Two braces cross at right angles under a guitar's soundboard and keep the bridge from rolling it forward; design the one whose rear leg runs to the treble side. Measure along it from the crossing. The soundboard's underside is arched to 24 m radius on this line. The other brace is 7 mm wide and 14 high and keeps only its half farther from the soundboard at the crossing. A cap 36 x 7 x 2 mm will be glued over the joint. At the rear, the body's lining begins at 223 mm and the side at 230; at the front, at 139 and 149. Notches in the linings accept ends 3.5 mm high. The bridge lies over the rear leg from 77 to 115 mm and brings 11 N·m, shared by both braces, for years. The soundboard behind the crossing should stay free to vibrate. Make 400 a year.

Stiffness for little weight points to quartersawn spruce with its grain along the brace. I make it 7 mm wide and 14 high at the crossing, 372 mm long, so both ends rest in the linings and stop short of the sides.

The other brace passes on the far side, so this one is notched from its ridge down to 7 mm. The notch is 7.1 mm wide for a glued fit. Its corners have 1.7 mm radius reliefs, because a 3 mm cutter leaves no square corner. The cap then ties the ridge together across the cut.

Behind the crossing the ridge dips in a long scallop to about 9 mm, which frees the soundboard near the bridge, rises to 12 mm, then falls to 3.5 mm at the lining. The short front leg falls more directly. The whole profile, with the foot's 24 m arch, is routed with the brace lying on its side.

The model, in CadQuery:

```python
"""First X brace. Half-lapped at the crossing: the notch opens to the gluing face (-1) or away from it (1)."""

import math
import cadquery as cq

TOP_R = 12000
GLUE_GAP = 0.05
TUCK = 3.5
X_ANGLE = 45
X_W = 7
X_H = 14
X_PROFILE = [(-144, TUCK, 0), (-131, TUCK, 0), (-85, X_H, 2.5), (-35, X_H, 0), (35, X_H, 0), (170, 12, 4), (216, TUCK, 2), (228, TUCK, 0)]


def sag(x, radius):
    return radius - math.sqrt(radius**2 - x**2)


def brace(profile, width, radius):
    # It lies on its side: X along it, Y away from its gluing face, which is arched to the radius. Rectangular in section
    foot = [(x, sag(x, radius)) for x, _, _ in profile]
    ridge = [(x, y + height) for (x, y), (_, height, _) in zip(foot, profile)]
    wood = cq.Workplane("XY").moveTo(*ridge[0])
    for point, (_, _, hollow) in zip(ridge[1:], profile[1:]):
        wood = wood.sagittaArc(point, -hollow) if hollow else wood.lineTo(*point)
    return (
        wood.lineTo(*foot[-1])
        .threePointArc((0, 0), foot[0])
        .close()
        .extrude(width / 2, both=True)
    )


def top_radius(angle):
    """Radius of the soundboard's underside along a line at that angle to the guitar's width, on which it is TOP_R."""
    return TOP_R / math.cos(math.radians(angle)) ** 2


open_side = 1

notch = (
    cq.Workplane("XY")
    .center(0, X_H / 2 + open_side * X_H / 2)
    .rect(X_W + 2 * GLUE_GAP, X_H)
    .extrude(X_W, both=True)
)
# room for the cutter in the corners
corners = (
    cq.Workplane("XY")
    .center(0, X_H / 2 + open_side)
    .rarray(X_W - 2, 1, 2, 1)
    .circle(1.7)
    .extrude(X_W, both=True)
)

result = brace(X_PROFILE, X_W, top_radius(X_ANGLE)).cut(notch).cut(corners)
```
